Design the piece that holds a trailer jack's wheel and lets it steer. Heights run down from the face where it bears on the leg; sideways distances are from the steering axis.

- Above: a greased washer, 52 mm across, and a 20 mm pivot. Against the piece's underside lies a 37 mm washer, 3 mm thick. With the 35 mm retaining washer and M12 bolt head below it, this reaches 15.9 mm beyond the underside.
- Wheel: 154 mm across, 42 mm wide, with a 50 mm wide hub on a sleeve that an M12 axle bolt clamps.
- The wheel must swing into line when pushed: 40 to 60 mm of trail. More would overload the leg.
- Axle no more than 115 mm down.
- Load: 4,450 N upward at the axle.
- Outdoors, knocked by kerbs. 100,000 a year.

One 6 mm stamping of S355MC, the cold-forming grade, folded into a U, needs no welds and suits a progressive die at this volume. The cheeks stand 52 mm apart, 1 mm clear of the hub on each side and in line with the washer's edge above.

The axle trails by 52 mm and lies 103 mm down. That leaves about 14 mm between wheel and bolt head. The cheeks slant back from a 72 mm long crown to a 15 mm radius around the 12.5 mm axle hole.

The crown is the weak place. The load lies 26 mm beyond the washer's edge, so the retaining washer pulls back with 2.7 kN at 17.5 mm from the axis, and the washer's edge presses with 7.1 kN. The cheeks stiffen the crown lengthwise, but it bends across, between cheeks 58 mm apart at mid-sheet. With the push spread over the 37 mm flat between the bends, that is 3.55 kN × (29 − 9.25) mm = 70 Nm.

If the cheeks let the crown's edges turn freely, all of it falls on the strip beside the pivot hole: (72 − 20.5) / 2 × 6² / 6 = 155 mm³, or about 450 MPa. If they held the edges rigid, 45 Nm would go to the bends, over 36 × 6² / 6 = 216 mm³, or 206 MPa. The truth lies between, against a yield of 355, so the sum doesn't prove the crown. A sample must carry 4,450 N without staying bent before the die is cut.

Bends have a 7.5 mm inside radius, over one thickness, so the sheet doesn't crack. The finish is zinc.

CAD program (CadQuery, mm):

```python
"""Fork."""

from math import acos, atan2, cos, hypot, sin
import cadquery as cq

PIVOT_HOLE = 20.5
FORK_T, FORK_R, FORK_GAP, FORK_HALF, FORK_NECK = 6, 7.5, 52, 36, 25
TRAIL, AXLE_DROP, NOSE_R, KNEE, CHEEK_R, AXLE_HOLE = 52, 103, 15, (14, 87), 20, 12.5


def nose_tangent(point, side):
    """Where a cheek's edge from this point meets the nose round the axle."""
    dx, dz = point[0] + TRAIL, point[1] - AXLE_DROP
    angle = atan2(dz, dx) + side * acos(NOSE_R / hypot(dx, dz))
    return (-TRAIL + NOSE_R * cos(angle), AXLE_DROP + NOSE_R * sin(angle))


end = AXLE_DROP + NOSE_R
front, rear = nose_tangent(KNEE, 1), nose_tangent((-FORK_HALF, FORK_NECK), -1)

gap = (
    cq.Workplane("XY", origin=(0, 0, FORK_T))
    .box(4 * TRAIL, FORK_GAP, end, centered=(True, True, False))
    .edges("|X and <Z")
    .fillet(FORK_R)
)
channel = (
    cq.Workplane("XY")
    .box(4 * TRAIL, FORK_GAP + 2 * FORK_T, end + 1, centered=(True, True, False))
    .edges("|X and <Z")
    .fillet(FORK_R + FORK_T)
    .cut(gap)
)

side = (
    cq.Workplane("XZ")
    .moveTo(*rear)
    .lineTo(-FORK_HALF, FORK_NECK)
    .lineTo(-FORK_HALF, 0)
    .lineTo(FORK_HALF, 0)
    .lineTo(FORK_HALF, FORK_NECK)
    .lineTo(*KNEE)
    .lineTo(*front)
    .threePointArc((-TRAIL, end), rear)
    .close()
    .extrude(FORK_GAP, both=True)
    .edges("|Y")
    .filter(lambda e: FORK_NECK - 1 < e.Center().z < KNEE[1] + 1)
    .fillet(CHEEK_R)
)

pivot = cq.Workplane("XY").circle(PIVOT_HOLE / 2).extrude(2 * FORK_T, both=True)
axle = (
    cq.Workplane("XZ")
    .center(-TRAIL, AXLE_DROP)
    .circle(AXLE_HOLE / 2)
    .extrude(FORK_GAP, both=True)
)

result = channel.intersect(side).cut(pivot).cut(axle)
```
